- Closes the back of a network wall jack, anchors its cable, and props the rear on a bench while wires are punched in.
- Datum, mm: x back from the jack's face, z up from the nose's underside, y from centre.
- Housing roof: y ±9, z 13.85 to 16.23, ends x 26.9. Under it two rails, inner faces y ±4.3, front ends x 15.5; free height between them z 13.85 to 15.0.
- Terminal block: ends x 26.9; web underside z 10.85. A window in the web spans x 13.7 to 16.05, y ±2.05; its rear edge is undercut 15°.
- Gate vestiges: less than 0.5 proud of both rear ends, y 7 to 8.
- Cable: up to 6.6 diameter along x, axis z 5.6; tie 2.5 x 1.1; pull 20 N rearward.
- Bench: the jack's front rests at z 19.0.
- It slides on from behind, without tools.
- UL 94 V-0, up to 60 °C; 1,000,000 a year.

The cable's pull decides the layout. A lug reaches back to x 32.9, with two 2.9 x 1.4 mm tie slots and a seat of 3.3 mm radius. Forward of the wall, a shelf ends in a hook 0.6 mm high and 3.8 mm wide that catches the block's web: 20 N / 2.3 mm² = 9 MPa. The hook's face is undercut 15 degrees, so a pull draws it in.

Two arms snap behind the roof's rails. They are 2.2 mm thick, about 11.6 mm long and bend 0.6 mm, so the strain is 1.5 x 2.2 x 0.6 / 11.6² = 1.5 %, which ABS V0 takes once at assembly.

Pads on the two feet reach z 19.3, nearly level with the front support. A groove inside the wall clears the gate vestiges and leaves 0.9 mm of wall.

The part is injection moulded and parts under the feet, with 0.5 degree draft both ways on the wall and feet; the pads, arms, lug and tie slots are straight, but at most 2.4 mm deep. The shelf's sides lean 3 degrees where the mould halves shut. The hook's undercut face overhangs the shelf by 0.17 mm and locks into the upper half, so that half needs a lifter behind the hook.

CAD program (FreeCAD, mm):

```python
"""Rear cover."""

import math
import FreeCAD as App
import Part
from FreeCAD import Vector

DRAFT, SHUT_OFF = 0.5, 3  # on walls, and where the halves of a mould shut on each other
LEAN, SHUT = math.tan(math.radians(DRAFT)), math.tan(math.radians(SHUT_OFF))
PLAY = 0.05
GATE_Y, GATE_ROOM = (7, 8), 0.5  # the gates at the rear of housing and block, and the room before a gate for its vestige
WIDTH, LENGTH, WALL = 18, 28.3, 1.2
ROOF_END = 26.9
BOARD_Z = 12.8
BOARD_T = 1
BOARD_TOP = BOARD_Z + BOARD_T
ROOF_UNDER = BOARD_TOP + PLAY
WEB_Z = 10.85
COVER_X, COVER_Z, COVER_TOP = ROOF_END + 0.1, 7.9, 16.6
FOOT_X, FOOT_IN, FOOT_UNDER, FOOT_TOP = 20.7, 4.4, 16.3, 18
PAD_X, PAD_Y, PAD_TOP = 21.3, (5.9, 7.5), 19.3
LUG_END, LUG_HALF, LUG_TOP = 32.9, 6, 10.3
TIE_L, TIE_W, TIE_Y, SEAT_R, SEAT_DEEP = 2.9, 1.4, 3.4, 3.3, 1
SHELF_X, SHELF_HALF, SHELF_Z, UNDERCUT = 16, 1.9, (9, WEB_Z - PLAY), 15
RAIL_X = 15.5
RAIL_IN = 4.3
SNAP_W, SNAP_T, BARB, BARB_L = 2.2, 1.05, 0.6, 2
ROWS = (1, -1)


def area(x0, x1, y0, y1, z, r=0):
    """A rectangle between these bounds, at height z, with corners of radius r."""
    if not r:
        return Part.makePolygon([Vector(x, y, z) for x, y in ((x0, y0), (x1, y0), (x1, y1), (x0, y1), (x0, y0))])
    centres = [(x1 - r, y1 - r), (x0 + r, y1 - r), (x0 + r, y0 + r), (x1 - r, y0 + r)]
    arcs = [
        Part.makeCircle(r, Vector(x, y, z), Vector(0, 0, 1), 90 * i, 90 * (i + 1))
        for i, (x, y) in enumerate(centres)
    ]
    edges = []
    for i, arc in enumerate(arcs):
        edges += [Part.makeLine(arcs[i - 1].Vertexes[-1].Point, arc.Vertexes[0].Point), arc]
    return Part.Wire(edges)


def drafted(x0, x1, y0, y1, z, height, r=0):
    """A block on such a rectangle that narrows by the draft on its way up, or down if the height is negative."""
    d = abs(height) * LEAN
    end = area(x0 + d, x1 - d, y0 + d, y1 - d, z + height, r - d if r else 0)
    return Part.makeLoft([area(x0, x1, y0, y1, z, r), end], True, True)


def edges_at(shape, z):
    """The edges that lie at height z."""
    return [e for e in shape.Edges if all(abs(v.Z - z) < 1e-5 for v in e.Vertexes)]


def across(points):
    """An outline in x and z, carried across the whole width."""
    outline = Part.makePolygon([Vector(x, -WIDTH, z) for x, z in points + points[:1]])
    return Part.Face(outline).extrude(Vector(0, 2 * WIDTH, 0))


def both_sides(half):
    """An outline that is symmetric about u = 0, from its one half."""
    return half + [(-u, v) for u, v in reversed(half)]


def field(half, x, deep, lean=0):
    """A symmetric outline in y and z, from its one half, carried along x. Its face starts at x and leans by so much on the way down."""
    top = half[0][1]
    points = [Vector(x + (top - z) * lean, y, z) for y, z in both_sides(half)]
    return Part.Face(Part.makePolygon(points + points[:1])).extrude(Vector(deep, 0, 0))


def cover_back():
    """Half of the field on the back of the rear cover that is drawn upward with the lug; its edge leans for the shut-off."""
    half = GATE_Y[1] + 0.15
    return [(half + (FOOT_UNDER - COVER_Z) * SHUT, FOOT_UNDER), (half, COVER_Z)]


def shelf_side(z):
    """End view of a point on the side of the shelf, which is widest at its hook and leans for the shut-off."""
    return SHELF_HALF + (z - WEB_Z - BARB) * SHUT, z


def hook_face(z):
    """Side view of a point on the leaning face by which the shelf hooks into the block."""
    return SHELF_X + (z - WEB_Z) * math.tan(math.radians(UNDERCUT)), z


# Wall and two feet, drafted both ways from the feet's underside
plan = (FOOT_X, LENGTH, -WIDTH / 2, WIDTH / 2, FOOT_UNDER)
cover = drafted(*plan, FOOT_TOP - FOOT_UNDER, 0.35).fuse(drafted(*plan, COVER_Z - FOOT_UNDER, 0.35))
cover = cover.cut(Part.makeBox(LUG_END, 2 * FOOT_IN, PAD_TOP - COVER_TOP, Vector(0, -FOOT_IN, COVER_TOP)))
cover = cover.cut(Part.makeBox(COVER_X, 2 * FOOT_IN, PAD_TOP - FOOT_UNDER, Vector(0, -FOOT_IN, FOOT_UNDER)))
cover = cover.removeSplitter()
cover = cover.makeFillet(0.3, edges_at(cover, FOOT_TOP))
inside = across([(0, COVER_Z), (COVER_X + (ROOF_UNDER - COVER_Z) * LEAN, COVER_Z), (COVER_X, ROOF_UNDER),
                 (COVER_X, FOOT_UNDER), (0, FOOT_UNDER)])
cover = cover.cut(inside).fuse(field(cover_back(), LENGTH, -0.3, LEAN))

# A groove inside the wall clears the gates of housing and block
cover = cover.cut(
    drafted(ROOF_END - 1, ROOF_END + GATE_ROOM + (FOOT_UNDER - COVER_Z) * LEAN, GATE_Y[0] - 0.15, GATE_Y[1] + 0.15,
            COVER_Z, FOOT_UNDER - COVER_Z)
)

# Pads on which, with the latch, the jack stands under the punch-down tool
pad = Part.Face(area(PAD_X, LENGTH - 0.35, PAD_Y[0], PAD_Y[1], FOOT_TOP, 0.4)).extrude(Vector(0, 0, PAD_TOP - FOOT_TOP))
pad = pad.makeFillet(0.3, edges_at(pad, PAD_TOP))
cover = cover.fuse([pad, pad.mirror(Vector(0, 0, 0), Vector(0, 1, 0))])

# Lug for a cable tie
lug_height = Vector(0, 0, LUG_TOP - COVER_Z)
lug = Part.Face(area(LENGTH - 0.5, LUG_END, -LUG_HALF, LUG_HALF, COVER_Z, 0.3)).extrude(lug_height)
for side in ROWS:
    slot = area(LUG_END - WALL - TIE_L, LUG_END - WALL, side * TIE_Y - TIE_W / 2, side * TIE_Y + TIE_W / 2, COVER_Z, 0.3)
    lug = lug.cut(Part.Face(slot).extrude(lug_height))
cover = cover.fuse(lug)

# Seat for the cable
cover = cover.cut(Part.makeCylinder(SEAT_R, LUG_END, Vector(LUG_END, 0, COVER_Z + SEAT_DEEP - SEAT_R), Vector(-1, 0, 0)))

tip, hook_top = SHELF_X - BARB_L, WEB_Z + BARB
shelf = across([(tip, SHELF_Z[0]), (COVER_X + 0.5, SHELF_Z[0]), (COVER_X + 0.5, SHELF_Z[1]), hook_face(SHELF_Z[1]),
                hook_face(hook_top), (SHELF_X - 0.4, hook_top), (tip, SHELF_Z[1] - 0.2)])
shelf = shelf.common(field([shelf_side(COVER_TOP), shelf_side(COVER_Z)], 0, LENGTH))
cover = cover.cut(field([shelf_side(COVER_TOP), shelf_side(SHELF_Z[1])], COVER_X + 0.1, -1, -LEAN)).fuse(shelf)

# Two snap arms
catch, outer = RAIL_X - PLAY, RAIL_IN - PLAY
arm = [(COVER_X + 0.5, outer - SNAP_W), (COVER_X + 0.5, outer), (catch, outer), (catch, RAIL_IN + BARB),
       (catch - 0.4, RAIL_IN + BARB), (catch - BARB_L, outer - 0.2), (catch - BARB_L, outer - SNAP_W)]
for side in ROWS:
    outline = Part.makePolygon([Vector(x, side * y, ROOF_UNDER + PLAY) for x, y in arm + arm[:1]])
    cover = cover.fuse(Part.Face(outline).extrude(Vector(0, 0, SNAP_T)))

result = cover.removeSplitter()
Part.show(result)
```
